- 100,000 a year, for a bead maze: the upper board, which holds two tall wires down by their feet and a third by its legs.
- Datum: centre of its underside, x along the line of the third wire's legs.
- Tall wires, 4.5 mm: upright legs at (±39.6, ±39.6). Each curves in on a 24 mm radius and lies flat under the board from (±50.9, ±18.4), its top at z = 0. The bend's centre is 21.75 mm above z = 0.
- These wires come down from above, turned 33° from their final angle, then swing under. While they come down, their hooked feet reach in towards the board as far as circles of radius 26.25 about (±44.3, ±64.1).
- Third wire: straight legs at (±100, 0), 4.74 mm over the coat.
- Screws from below at (±70, ±16), into M5 inserts 8 mm long with a 9 mm outer thread and a 7.5 mm pilot hole. Each pulls up to 1,600 N.
- Children touch the top and edges.

This board has to pass between the hooked feet and then cover them. An oval 228 × 80 mm does both: it passes the hooks by about 0.2 mm at 33°, and a degree more of turn gives more room.

It is 12 mm lacquered beech, routed from below and then rounded 1 mm round the top edge. The upright legs stand at the oval's edge, so each gets a notch 8 mm wide, clear of the wire, with lips rounded to 2 mm. A relief 8 mm wide and 8 mm deep follows the curving wire inwards and ends where it lies flat. From there on, solid wood presses on the foot.

The third wire's legs have 4.8 mm through holes, with just enough room for coat and glue.

The insert holes are 9 mm deep and leave 3 mm of wood above. At 1,600 N the thread shears the wood at 1,600 / (π × 9 × 8) = 7 MPa, close enough to beech's limit to need a test.

CAD program (FreeCAD, mm):

```python
"""Clamp board."""

import FreeCAD as App
import Part
from FreeCAD import Vector

BOARD_T, BOARD_EDGE_R = 12, 1
BASE_SPAN = 228
CLAMP_W, CLAMP_END_R = 80, 30
CROWN_LEG, CROWN_TURN = 56, 45
LOOP_LEG = 100
HEEL_TURN = 107
NOTCH_W, NOTCH_IN, NOTCH_LIP_R = 8, 4, 2  # clear of the wire
RELIEF_L, RELIEF_H = 20, 8  # room for the bend at the foot of a tall wire's leg
SEAT_D = 4.8
SCREW_X, SCREW_Y = 70, 16
INSERT_HOLE = 7.5
INSERT_DEPTH = 9


def outline(*edges):
    return Part.Face(Part.Wire([edge.toShape() for edge in edges]))


def oval(length, width, end_r):
    """An oval outline of four tangent arcs."""
    hub, half = length / 2 - end_r, width / 2
    side_r = (hub**2 + half**2 - end_r**2) / (2 * (half - end_r))
    x, y, _ = Vector(hub, 0, 0) + Vector(hub, side_r - half, 0).normalize() * end_r
    return outline(
        Part.Arc(Vector(x, y, 0), Vector(length / 2, 0, 0), Vector(x, -y, 0)),
        Part.Arc(Vector(x, -y, 0), Vector(0, -half, 0), Vector(-x, -y, 0)),
        Part.Arc(Vector(-x, -y, 0), Vector(-length / 2, 0, 0), Vector(-x, y, 0)),
        Part.Arc(Vector(-x, y, 0), Vector(0, half, 0), Vector(x, y, 0)),
    )


def slot(length, width, height, at):
    """An upright slot cutter, centred on the placement and long in its x."""
    x, r = (length - width) / 2, width / 2
    solid = outline(
        Part.LineSegment(Vector(-x, -r, 0), Vector(x, -r, 0)),
        Part.Arc(Vector(x, -r, 0), Vector(x + r, 0, 0), Vector(x, r, 0)),
        Part.LineSegment(Vector(x, r, 0), Vector(-x, r, 0)),
        Part.Arc(Vector(-x, r, 0), Vector(-x - r, 0, 0), Vector(-x, -r, 0)),
    ).extrude(Vector(0, 0, height))
    solid.Placement = at
    return solid


def along(x):
    return App.Placement(Vector(x, 0, 0), App.Rotation())


def turn(angle):
    return App.Placement(Vector(0, 0, 0), App.Rotation(Vector(0, 0, 1), angle))


LIGHT_AT = turn(180 + CROWN_TURN)
DARK_AT = turn(-CROWN_TURN)
HANDS, SIDES = (-1, 1), (0, 180)
LIGHT_FOOT, DARK_FOOT = (along(CROWN_LEG) * turn(hand * HEEL_TURN) for hand in HANDS)
FEET = [turn(side) * foot for side in SIDES for foot in (LIGHT_AT * LIGHT_FOOT, DARK_AT * DARK_FOOT)]
NOTCHES = [foot * along(NOTCH_IN) * turn(hand * (90 - HEEL_TURN)) for foot, hand in zip(FEET, 2 * HANDS)]
LEGS = [(LOOP_LEG, 0), (-LOOP_LEG, 0)]

# each notch opens square to the line from the board's centre to its leg
notches = [slot(2 * NOTCH_W, NOTCH_W, BOARD_T, notch * along(-NOTCH_W / 2)) for notch in NOTCHES]
reliefs = [
    slot(RELIEF_L - NOTCH_IN + NOTCH_W, NOTCH_W, RELIEF_H, foot * along((NOTCH_IN + RELIEF_L) / 2))
    for foot in FEET
]

board = oval(BASE_SPAN, CLAMP_W, CLAMP_END_R).extrude(Vector(0, 0, BOARD_T)).cut(notches)
# the lips are the only upright edges this near the long sides
lips = [
    e
    for e in board.Edges
    if e.BoundBox.ZLength > BOARD_T / 2 and abs(e.CenterOfMass.y) > CLAMP_W / 2 - NOTCH_IN
]
board = board.makeFillet(NOTCH_LIP_R, lips)
top = max(board.Faces, key=lambda f: f.CenterOfMass.z)
board = board.makeFillet(BOARD_EDGE_R, top.Edges)
board = board.cut(reliefs)
board = board.cut([Part.makeCylinder(SEAT_D / 2, BOARD_T, Vector(x, y, 0)) for x, y in LEGS])
board = board.cut(
    [
        Part.makeCylinder(INSERT_HOLE / 2, INSERT_DEPTH, Vector(x, y, 0))
        for x in (-SCREW_X, SCREW_X)
        for y in (-SCREW_Y, SCREW_Y)
    ]
)

result = board
Part.show(result)
```
